Each suction pad of a glass lifter hangs from a square tube and must rock about 5° each way to follow a sagging pane. We need the link between the two, 1,600 a year, light and weatherproof.

Datum: the centre of the pad plate's flat top. The tube is 60 mm square, runs along x, and has its axis at z = 45. A sleeve, 16 mm outside and 61.15 mm long, crosses it along y; an M10 by 100 bolt through the sleeve holds the link, with washer and lock nut.

The pad plate has M8 threads, 15 mm deep, on a 74 mm radius at 45, 135, 225, 270 and 315°. At 90° on that radius a 16 mm elbow stands on the plate, and from z = 40 a valve 18 mm wide leads off along x.

The load is 981 N in any direction at the glass, 35 mm below the datum, and twice that if half the pads fail.

The link is a disc with two cheeks that straddle the tube. Carving that from solid would waste most of the block, and at this volume a sand casting in A356 pays with a simple pattern. The cast walls have 2° draft.

The gap is milled to 61.3 mm, 0.15 mm over the sleeve. The bolt springs the cheeks onto the sleeve, which then turns in the tube. A flared lead-in at the crown helps to pass the sleeve.

The floor is milled to 6.5 mm, which leaves 8.5 mm under the tube. With a 184 mm disc its rim meets the tube at 5.2°, so the casting is its own stop.

Sideways load bends the cheeks, so each has two ribs and a thick boss at the bolt. The boss faces are milled 82 mm apart, which suits the 100 mm bolt. Above the pivot hole 15.5 mm of metal remain. Five 9 mm holes take the M8 screws, and a 24 mm hole clears the elbow.

The model, in build123d:

```python
"""Pad saddle."""

import math
from build123d import *

TUBE_Z = 80
CLEAR = {3: 3.4, 4: 4.5, 5: 5.5, 6: 6.6, 8: 9, 10: 11}
PLATE_Z = 10
PLATE_H = 25
SADDLE_Z = PLATE_Z + PLATE_H
SADDLE_D, SADDLE_T, SADDLE_H, SADDLE_CHORD = 184, 8, 66, 160
SADDLE_GAP, CHEEK_Y, SEAT_Y, SEAT_W, SEAT_Z = 61.3, 38, 41, 26, 28
LEAD_IN_H, LEAD_IN_ANGLE = 4, 30  # inside the crown of each cheek
RIB_X, RIB_T, RIB_FOOT, RIB_H = 25, 7, 62, 55
PIVOT_Z = TUBE_Z - SADDLE_Z
PAD_BOLT_R, PAD_BOLT_ANGLES = 74, (45, 135, 225, 270, 315)
SPOT_D, SPOT_Z, VALVE_HOLE = 16, 6.5, 24
DRAFT, CAST_R = 2, 3
UP = (Align.CENTER, Align.CENTER, Align.MIN)
CUT = Mode.SUBTRACT
X, Y, Z = Vector(1, 0, 0), Vector(0, 1, 0), Vector(0, 0, 1)
BOTH = (-1, 1)


def at(x, y, z, along=Z, x_dir=None):
    """A place whose z axis points along the given way."""
    return Plane((x, y, z), x_dir or (Y if abs(along.X) > 0.5 else X), along).location


def polar(r, angle):
    return r * math.cos(math.radians(angle)), r * math.sin(math.radians(angle))


def mirrored(half):
    """A symmetric outline from its right half."""
    return half + [(-u, v) for u, v in reversed(half)]


def block(x0, x1, y0, y1, z0, z1, mode=Mode.ADD):
    with Locations((x0, y0, z0)):
        Box(x1 - x0, y1 - y0, z1 - z0, align=Align.MIN, mode=mode)


def rod(d, length, start=(0, 0, 0), along=Z, mode=Mode.ADD):
    with Locations(at(*start, along)):
        Cylinder(d / 2, length, align=UP, mode=mode)


def turned(profile, mode=Mode.ADD):
    with BuildSketch(Plane.XZ) as section:
        Polygon(*profile, align=None)
    revolve(section.sketch, Axis.Z, mode=mode)


PAD_BOLTS = [polar(PAD_BOLT_R, angle) for angle in PAD_BOLT_ANGLES]
LEAN = math.tan(math.radians(DRAFT))


def foot_edges(part, z, within):
    """Where walls and ribs stand on the floor at z."""
    return [e for e in part.edges() if all(abs((e @ u).Z - z) < 1e-3 and math.hypot((e @ u).X, (e @ u).Y) < within for u in (0, 0.5, 1))]


def saddle_casting(stock=0.0):
    """The saddle as it leaves the sand, with stock under its base and between its cheeks."""
    inner = SADDLE_GAP / 2 - 0.8 * stock
    with BuildPart() as cheek:
        with BuildSketch(Plane.XZ):
            with BuildLine():
                arch = ThreePointArc((-SADDLE_CHORD / 2, SADDLE_T), (0, SADDLE_H), (SADDLE_CHORD / 2, SADDLE_T))
                Line(arch @ 1, arch @ 0)
            make_face()
        extrude(amount=-SADDLE_D / 2)
        with BuildSketch(Plane.YZ):
            Polygon((inner - SADDLE_H * LEAN, 0), (CHEEK_Y + SADDLE_H * LEAN, 0), (CHEEK_Y, SADDLE_H), (inner, SADDLE_H), align=None)
        extrude(amount=SADDLE_D / 2, both=True, mode=Mode.INTERSECT)
        for x, width, top, foot, crest in [*[(side * RIB_X, RIB_T, RIB_H, RIB_FOOT, CHEEK_Y + 4) for side in BOTH], (0, SEAT_W, RIB_H + 4, SEAT_Y + 4, SEAT_Y + 2)]:
            for z, reach in ((SADDLE_T, foot), (top, crest)):
                half = width / 2 + (top - z - 20) * LEAN
                with BuildSketch(Plane.XY.offset(z)):
                    Polygon((x - half, CHEEK_Y - 4), (x + half, CHEEK_Y - 4), (x + half, reach), (x - half, reach), align=None)
            loft()
        flank = max(cheek.faces().filter_by(lambda f: f.normal_at().Y > 0.99), key=lambda f: f.area)
        fillet([e for e in flank.edges() if abs(e.center().X) < RIB_X + RIB_T and abs((e % 0.5).Z) > 0.9], CAST_R)
    with BuildPart() as part:
        turned([(0, -stock), (SADDLE_D / 2 + stock * LEAN, -stock), (SADDLE_D / 2 - SADDLE_T * LEAN, SADDLE_T), (0, SADDLE_T)])
        with PolarLocations(0, 2):
            add(cheek.part)
        fillet(foot_edges(part, SADDLE_T, SADDLE_D / 2 - 1), CAST_R - 0.5)
    return part.part


casting = saddle_casting()
with BuildPart() as part:
    add(casting)
    block(-SADDLE_D / 2, SADDLE_D / 2, -SADDLE_GAP / 2, SADDLE_GAP / 2, SPOT_Z, SADDLE_H + 1, CUT)
    with BuildSketch(Plane.YZ):
        flare = 2 * LEAD_IN_H * math.tan(math.radians(LEAD_IN_ANGLE))
        Polygon(*mirrored([(SADDLE_GAP / 2, SADDLE_H - LEAD_IN_H), (SADDLE_GAP / 2 + flare, SADDLE_H + LEAD_IN_H)]), align=None)
    extrude(amount=SADDLE_D / 2, both=True, mode=CUT)
    for side in BOTH:
        block(-SEAT_W / 2 - 2, SEAT_W / 2 + 2, *sorted((side * SEAT_Y, side * (SEAT_Y + 10))), SEAT_Z, SADDLE_H, CUT)
    rod(CLEAR[10], SADDLE_D, (0, -SADDLE_D / 2, PIVOT_Z), Y, CUT)
    for x, y in PAD_BOLTS:
        rod(CLEAR[8], SADDLE_T, (x, y, 0), Z, CUT)
        rod(SPOT_D, SADDLE_H, (x, y, SPOT_Z), Z, CUT)
    rod(VALVE_HOLE, SADDLE_T, (0, PAD_BOLT_R, 0), Z, CUT)

result = part.part
```
